Inside a switch box's end wall, one lever turns the pointer's shaft and bars the cover while the switch is on. The shaft is 15.9 mm with two flats 10 mm apart. From its centre, a rocker's finger, 8 mm wide and 3 mm thick, crosses the lever's plane 98 mm towards the handle wall; it moves from 24.8 mm on the duct side at OFF to 27 mm on the cover side at ON, where it slants 26.5° to the lever's normal. The cover carries a 2.5 mm thick catch, 11 mm from the centre on the side away from the handle, with a window 10.5 mm high centred 42.2 mm towards the cover. The lever must stand in that window at ON and be clear of it at OFF. Allow for a 200 N tug on the cover. 8,000 operations, dry hall, 1,500 a year.

Two jobs on one shaft give two arms. The long one ends in an open fork, because the finger's distance from the shaft changes as it moves in a straight line. Slanted at ON, and with the lever itself turned 15°, the finger needs about 10.9 mm, so the fork is 11.5 mm wide. The prongs end at 105 mm, just beyond the finger's furthest corner.

The short arm carries a beak, a 7 mm wide arc of 44 mm radius about the shaft. Being concentric, it slides through the window without changing height, and a tug on the cover pulls it straight away from the shaft's axis, so it can't turn the lever back. At OFF its tip stands 3.8 mm short of the catch. At ON the cover can lift about 1.2 mm before the beak holds it.

The tug acts 4.5 mm beyond the side of the 12 mm spoke: 200 x 4.5 / 24.5 mm³ is about 37 MPa in the beak, which 3 mm S355 takes easily. A hole with two flats sets the angle. It is one flat laser-cut piece, zinc-plated.

CAD program (FreeCAD, mm):

```python
"""Interlock lever. The rocker lies in its fork; at ON its beak stands in the cover's catch."""

import FreeCAD as App
import Part
from FreeCAD import Vector
from math import cos, radians, sin, sqrt

PLATE = 3
JOURNAL = 16
FLATS = 10
RUN, PLAY = 0.1, 0.2  # play of a turned fit, and of a cut hole
BEAK_R = 44
BEAK_W = 7


def polar(r, angle):
    return Vector(r * cos(radians(angle)), r * sin(radians(angle)), 0)


def plate(*curves):
    outline = Part.Wire([c.toShape() for c in curves])
    return Part.Face(outline).extrude(Vector(0, 0, PLATE))


def body(r, width, length):
    x = width / 2
    y = -sqrt(r**2 - x**2)
    return plate(
        Part.LineSegment(Vector(-x, y, 0), Vector(-x, -length, 0)),
        Part.LineSegment(Vector(-x, -length, 0), Vector(x, -length, 0)),
        Part.LineSegment(Vector(x, -length, 0), Vector(x, y, 0)),
        Part.Arc(Vector(x, y, 0), Vector(0, r, 0), Vector(-x, y, 0)),
    )


def arm(start, end, width):
    tip = (end - start).normalize() * (width / 2)
    side = Vector(-tip.y, tip.x, 0)
    return plate(
        Part.LineSegment(start - side, end - side),
        Part.Arc(end - side, end + tip, end + side),
        Part.LineSegment(end + side, start + side),
        Part.Arc(start + side, start - tip, start - side),
    )


def arc_slot(r, start, swing, width):
    end, middle = start + swing, start + swing / 2
    inner, outer = r - width / 2, r + width / 2
    start_tip = polar(r, start) + polar(width / 2, start - 90)
    end_tip = polar(r, end) + polar(width / 2, end + 90)
    return plate(
        Part.Arc(polar(outer, start), polar(outer, middle), polar(outer, end)),
        Part.Arc(polar(outer, end), end_tip, polar(inner, end)),
        Part.Arc(polar(inner, end), polar(inner, middle), polar(inner, start)),
        Part.Arc(polar(inner, start), start_tip, polar(outer, start)),
    )


def double_d(d, flats):
    x, y = sqrt(d**2 - flats**2) / 2, flats / 2
    return plate(
        Part.LineSegment(Vector(-x, -y, 0), Vector(x, -y, 0)),
        Part.Arc(Vector(x, -y, 0), Vector(d / 2, 0, 0), Vector(x, y, 0)),
        Part.LineSegment(Vector(x, y, 0), Vector(-x, y, 0)),
        Part.Arc(Vector(-x, y, 0), Vector(-d / 2, 0, 0), Vector(-x, -y, 0)),
    )


reach, fork, spoke = 105, 11.5, 191
lever = body(15, 25, reach)
lever = lever.fuse(arm(Vector(0, 0, 0), polar(BEAK_R - 2, spoke), 12))
lever = lever.fuse(arc_slot(BEAK_R, spoke - 30, 30, BEAK_W))
lever = lever.cut(arm(Vector(0, 10 - reach, 0), Vector(0, -reach, 0), fork))
lever = lever.cut(double_d(JOURNAL + RUN, FLATS + PLAY))

result = lever.removeSplitter()
Part.show(result)
```
